What happens when a robot's shoulder overruns: a lug on the arm strikes this pin, which stands out of the iron turret.

- Datum: the mouth of its seat. The seat is 40 mm across and 42 mm deep.
- A screwed washer 18 mm across, centred 27 mm from the pin's axis, lies on the casting at the mouth and can keep the pin in.
- The lug strikes at 123 mm from the joint's axis, from either side. It covers the pin from 52 mm above the mouth upward.
- Must hold without lasting bend: 17 kN, from the drive's peak torque and the loaded arm's weight.
- Must catch once: a runaway of about 1.3 kJ. The casting leaves 30 mm on either side for the pin to move. The pin may be spent, but must not break off.
- Paint mist. 300 a year, plus spares.

The pin has to be strong in service and soft in a crash. S355 steel, turned from bar and left unhardened, yields well before it cracks.

It is 32 mm across and stands 66 mm out. The lug's push acts about 58 mm up, so 17 kN × 58 mm over 3,217 mm³ gives 307 MPa at the mouth, under the yield point.

In a runaway the root turns into a hinge. At a mean flow stress of 450 MPa it resists with 32³ / 6 × 450 = 2.5 kN m, so 1.3 kJ takes about half a radian. That uses up the 30 mm of room, so a crash test must confirm it.

The foot is 40 mm across and fills the seat. Its 4 mm step lies under the keeper washer. A 2 mm fillet at the step eases the most stressed section. Blackening keeps rust off without changing the fit.

The model, in CadQuery:

```python
"""J2 stop pin."""

import cadquery as cq

LEAD_IN = 0.8
PLAY = 0.03  # off the foot's diameter, so that it slides into its seat
J2_PIN_D = 32  # across
J2_PIN_FREE = 66  # out of its seat
STOP_FOOT = 42
STOP_STEP = 4
STOP_FILLET = 2

r, foot = J2_PIN_D / 2, J2_PIN_D / 2 + STOP_STEP - PLAY / 2

result = (
    cq.Workplane("XZ")
    .moveTo(0, -STOP_FOOT)
    .lineTo(foot - LEAD_IN, -STOP_FOOT)
    .lineTo(foot, LEAD_IN - STOP_FOOT)
    .lineTo(foot, 0)
    .lineTo(r + STOP_FILLET, 0)
    .tangentArcPoint((r, STOP_FILLET), relative=False)
    .lineTo(r, J2_PIN_FREE - 1.5)
    .lineTo(r - 1.5, J2_PIN_FREE)
    .lineTo(0, J2_PIN_FREE)
    .close()
    .revolve(360, (0, 0, 0), (0, 1, 0))
)
```
